Cover for the electronics of a 95 g racing quadcopter, which also holds its camera and antennas. Datum: centre of the underside, z up, nose toward -y.

- Posts: three, M2, tops at z = 0, at (±18, 0) and (0, 18). Screws go in from above.
- Boards: 21 mm square with 2.5 mm corner radii, the top one ending at z = 2. Its screws at (±8, ±8) reach z = 5.6, and a lead's connector at x = 5.7 to 10.3, y = -4.1 to 4.1 reaches z = 7.4. Plugs behind them must stay in reach.
- Camera: 14 mm square, M2 holes in both sides on an axis through y = -2, z = 18.3. The lens is 12 mm across and reaches 9.3 mm from that axis; the case reaches 4.5 mm behind it. Its upward tilt is set from 10 to 45 degrees and must hold.
- Video antenna: soft sleeve, 5 mm across, through (0, 24.7, 11.8), pointing rearward and 6 degrees up.
- Two thin receiver aerials, spread apart.
- Rotor discs of 32 mm radius at (±37.1, ±37.1).

It often lands upside down. 2,000 a year.

PA12 sintered from powder is tough and nearly as strong across its layers as along them, and it forms the loop, the sockets and the hollow shell in one piece without mould slides.

The walls are 1.2 mm. In plan the shell is a diamond with its corners over the posts; its sides clear the board corners by 0.4 mm inside and stay 5 mm from the rotors outside. The foot is 2.4 mm thick, with a pad at each post. Side windows and an open back let the screwdriver and the plugs in.

Two cheeks stand 14 mm apart, and the camera's screws squeeze them for friction. A 13.4 mm slot frees the lens. The roof stops the tilt at about 5 and 53 degrees.

The tail loop has a 5.2 mm bore, with three short ribs that press 0.15 mm into the antenna's sleeve. Two sockets of 1.8 mm bore point the aerials outward, back and up, 70 degrees apart. The aerials come through from inside, so the bores open behind the camera and clear it by 1.9 mm at 45 degrees of tilt, and by more below that. With the sockets 2.5 mm further forward and 3.3 mm higher, the camera's sides would cover their inner ends: at 30 degrees only 0.5 mm of each bore would be free, and at 45 degrees none. Two horns stand on the roof, and each cheek has a spare 1.6 mm hole.

The part in CadQuery (millimetres):

```python
"""Canopy. Horned shell with two cheeks for the camera, two sockets for the receiver's aerials and a tail loop."""

import math
import cadquery as cq

POST_AT = 18
WALL, FOOT_T, FOOT_R, EDGE_R = 1.2, 2.4, 2.7, 1
CAMERA_W = 14
CHEEK_X = CAMERA_W / 2 + WALL
SIDE_PROFILE = [(-24, -3), (-24, 4.9), (-13.1, 5.3, 7.5), (-10.9, 29.8, 7), (14.4, 23.2, 11), (14.4, -3)]
FLANK = [(24, -3), (24, 4.2), (CHEEK_X, 5.2, 8), (CHEEK_X, 35)]
SLOT_W, SLOT_FLOOR, SLOT_END, SLOT_END_R, BACK_TOP = 13.4, 7.5, -0.8, 3.5, 19.8
WINDOW = [(6, -6), (12.1, -6, 2), (21.4, 0, 1.8), (12.1, 6, 2), (6, 6)]
WINDOW_TOP, WINDOW_BROW = 7.4, 9.8
DIMPLE_D, DIMPLE_AT, DIMPLE_TILT = 3.6, (-17.5, 5.4), 24
PIVOT_Y, PIVOT_Z, CANOPY_HOLE_D = -2, 18.3, 2.2
SPARE_HOLE, SPARE_HOLE_D = (1.4, 15.4), 1.6
HORN_X, HORN_ROOT, HORN_TILT, HORN_HOLE, HORN_HOLE_D = 5.7, (9.3, 23.1), 35, (11.2, 25.3), 1.4
HORN = [  # height over the root, lean to the rear, half length, half thickness
    (-1.8, 0, 5.2, 2.3), (0.3, 0, 3.9, 1.8), (1.8, 0.2, 3, 1.35), (4.2, 0.5, 1.95, 1.1), (6.6, 0.9, 0.85, 0.8)]
AERIAL_ROOT, AERIAL_WAY, AERIAL_L, AERIAL_D, AERIAL_BORE, AERIAL_BLEND = (6.5, 16.5), (1, 1, 1), 4, 3.8, 1.8, 0.8  # the bores open behind the camera
TAIL_W, TAIL_EDGE_R = 4.6, 1.1
TAIL = [(19, 0), (25, 0, 3.5), (28.4, 4.6, 3), (26.2, 8.8), (22.9, 8.8), (23.9, 4.6, 1.5), (21.4, 4, 2), (19.9, FOOT_T), (19, FOOT_T)]
LOOP_AT, LOOP_D, LOOP_L = (24.7, 11.8), 8.4, 3.4
LOOP_BORE, ANTENNA_TILT = 5.2, 6
GRIP_D, GRIP_RIB_R, GRIP_L = 4.7, 0.5, 1  # three short ribs in the loop press into the antenna's soft sleeve


def outline(workplane, corners):
    """A closed outline from its corners, the first one sharp; a third number rounds that corner."""
    points = [cq.Vector(*c[:2]) for c in corners]
    wire = workplane.moveTo(points[0].x, points[0].y)
    for i in range(1, len(corners)):
        point = points[i]
        if len(corners[i]) > 2:
            radius = corners[i][2]
            back = (points[i - 1] - point).normalized()
            ahead = (points[(i + 1) % len(points)] - point).normalized()
            half = back.getAngle(ahead) / 2
            start = point + back * (radius / math.tan(half))
            middle = point + (back + ahead).normalized() * (radius / math.sin(half) - radius)
            end = point + ahead * (radius / math.tan(half))
            wire = wire.lineTo(start.x, start.y).threePointArc(middle, end)
        else:
            wire = wire.lineTo(point.x, point.y)
    return wire.close()


def creases(body):
    """The edges of a solid at which two faces meet at an angle."""
    faces = [(f, f.Edges()) for f in body.faces().vals()]

    def sharp(edge):
        middle = edge.positionAt(0.5)
        normals = [f.normalAt(middle) for f, edges in faces if any(edge.isSame(e) for e in edges)]
        return len(normals) == 2 and normals[0].dot(normals[1]) < 0.99

    return body.edges().filter(sharp)


def canopy_plan(inset):
    return cq.Workplane("XY").polygon(4, 2 * POST_AT).offset2D(FOOT_R - inset)


def canopy_hull(inset):
    """What the side profile, the front profile and the diamond plan have in common."""
    side = outline(cq.Workplane("YZ").workplane(offset=-30), SIDE_PROFILE)
    front = outline(cq.Workplane("XZ").workplane(offset=-30), FLANK + [(-x, *rest) for x, *rest in FLANK[::-1]])
    if inset:
        side = side.offset2D(-inset)
        front = front.offset2D(-inset)
    return side.extrude(60).intersect(front.extrude(60)).intersect(canopy_plan(inset).extrude(40))


tilt = math.radians(ANTENNA_TILT)
LOOP_PLANE = cq.Plane(origin=(0, *LOOP_AT), xDir=(1, 0, 0), normal=(0, math.cos(tilt), math.sin(tilt)))
POST_SPOTS = [(POST_AT, 0), (0, POST_AT), (-POST_AT, 0)]

aerials = [cq.Plane(origin=(s * CHEEK_X, *AERIAL_ROOT), normal=(s * AERIAL_WAY[0], *AERIAL_WAY[1:])) for s in (1, -1)]

lean_back = math.radians(HORN_TILT)
root = cq.Plane(origin=(0, *HORN_ROOT), xDir=(1, 0, 0), normal=(0, math.sin(lean_back), math.cos(lean_back)))
sections = [
    cq.Workplane(root).workplane(offset=height).center(0, lean).ellipse(thick, long).val()
    for height, lean, long, thick in HORN
]
horn = (
    cq.Workplane(obj=cq.Solid.makeLoft(sections))
    .edges(">Z").fillet(0.5)
    .cut(cq.Workplane("YZ").workplane(offset=-5).center(*HORN_HOLE).circle(HORN_HOLE_D / 2).extrude(10))
)

tail = (
    outline(cq.Workplane("YZ").workplane(offset=-TAIL_W / 2), TAIL)
    .extrude(TAIL_W)
    .faces("|X").edges()
    .filter(lambda e: e.Center().y > TAIL[-2][0] and e.Center().z < TAIL[3][1] - 0.1)
    .fillet(TAIL_EDGE_R)
)

socket = cq.Workplane("XY").cylinder(2 * AERIAL_L, AERIAL_D / 2).edges(">Z").fillet(0.4)

loop = (
    cq.Workplane(LOOP_PLANE).workplane(offset=-LOOP_L / 2)
    .circle(LOOP_D / 2).extrude(LOOP_L)
    .edges("%CIRCLE").fillet(EDGE_R)
)

canopy = creases(canopy_hull(0)).filter(lambda e: e.BoundingBox().zmin > 0.1).fillet(EDGE_R)
for plane in aerials:
    canopy = canopy.union(cq.Workplane(obj=socket.val().moved(plane.location)))
    canopy = canopy.edges(cq.selectors.NearestToPointSelector(plane.origin.toTuple())).fillet(AERIAL_BLEND)
for side in (1, -1):
    canopy = canopy.union(horn.translate((side * HORN_X, 0, 0)))
canopy = canopy.cut(canopy_hull(WALL))

# lens slot, down the front and into the roof
canopy = canopy.cut(
    cq.Workplane("XZ").workplane(offset=6).center(0, SLOT_FLOOR + 20).slot2D(40, SLOT_W, 90).extrude(20)
)
canopy = canopy.cut(
    cq.Workplane("XY")
    .box(SLOT_W, 30, 20, centered=(True, True, False))
    .edges("|Z").fillet(SLOT_END_R)
    .translate((0, SLOT_END - 15, PIVOT_Z))
)

# open back
canopy = canopy.cut(
    cq.Workplane("XZ").workplane(offset=-6).center(0, BACK_TOP - 20).slot2D(40, SLOT_W, 90).extrude(-20)
)

# side windows, through which the post screws go in
window = outline(cq.Workplane("XY"), WINDOW).extrude(WINDOW_TOP)
canopy = canopy.cut(window).cut(window.rotate((0, 0, 0), (0, 0, 1), 180))
brow = cq.Workplane("XY").box(2, 2 * WINDOW[-1][1], 2.4).edges("|X").fillet(1.1)
for side in (1, -1):
    canopy = canopy.cut(brow.translate((side * (WINDOW_BROW + 1), 0, WINDOW_TOP)))

# foot: a rim all round and a pad on each post
foot = (
    canopy_plan(0).extrude(FOOT_T)
    .cut(canopy_plan(WALL).extrude(FOOT_T))
    .union(cq.Workplane("XY").pushPoints(POST_SPOTS).circle(FOOT_R - 0.2).extrude(FOOT_T))
)
canopy = canopy.union(foot).union(tail).union(loop)

canopy = canopy.cut(cq.Workplane("XY").pushPoints(POST_SPOTS).circle(CANOPY_HOLE_D / 2).extrude(FOOT_T))
canopy = canopy.cut(
    cq.Workplane("XY").circle(DIMPLE_D / 2).extrude(3)
    .rotate((0, 0, 0), (1, 0, 0), DIMPLE_TILT)
    .translate((0, *DIMPLE_AT))
)
canopy = canopy.cut(
    cq.Workplane(LOOP_PLANE).workplane(offset=-LOOP_L).circle(LOOP_BORE / 2).extrude(2 * LOOP_L)
)
canopy = canopy.union(
    cq.Workplane(LOOP_PLANE).workplane(offset=-GRIP_L / 2)
    .polarArray(GRIP_D / 2 + GRIP_RIB_R, 90, 360, 3)
    .circle(GRIP_RIB_R).extrude(GRIP_L)
)
for plane in aerials:
    canopy = canopy.cut(cq.Workplane(plane).cylinder(2.2 * AERIAL_L, AERIAL_BORE / 2))
for spot, diameter in (((PIVOT_Y, PIVOT_Z), CANOPY_HOLE_D), (SPARE_HOLE, SPARE_HOLE_D)):
    canopy = canopy.cut(
        cq.Workplane("YZ").workplane(offset=-CHEEK_X - 1).center(*spot).circle(diameter / 2).extrude(2 * (CHEEK_X + 1))
    )

result = canopy
```
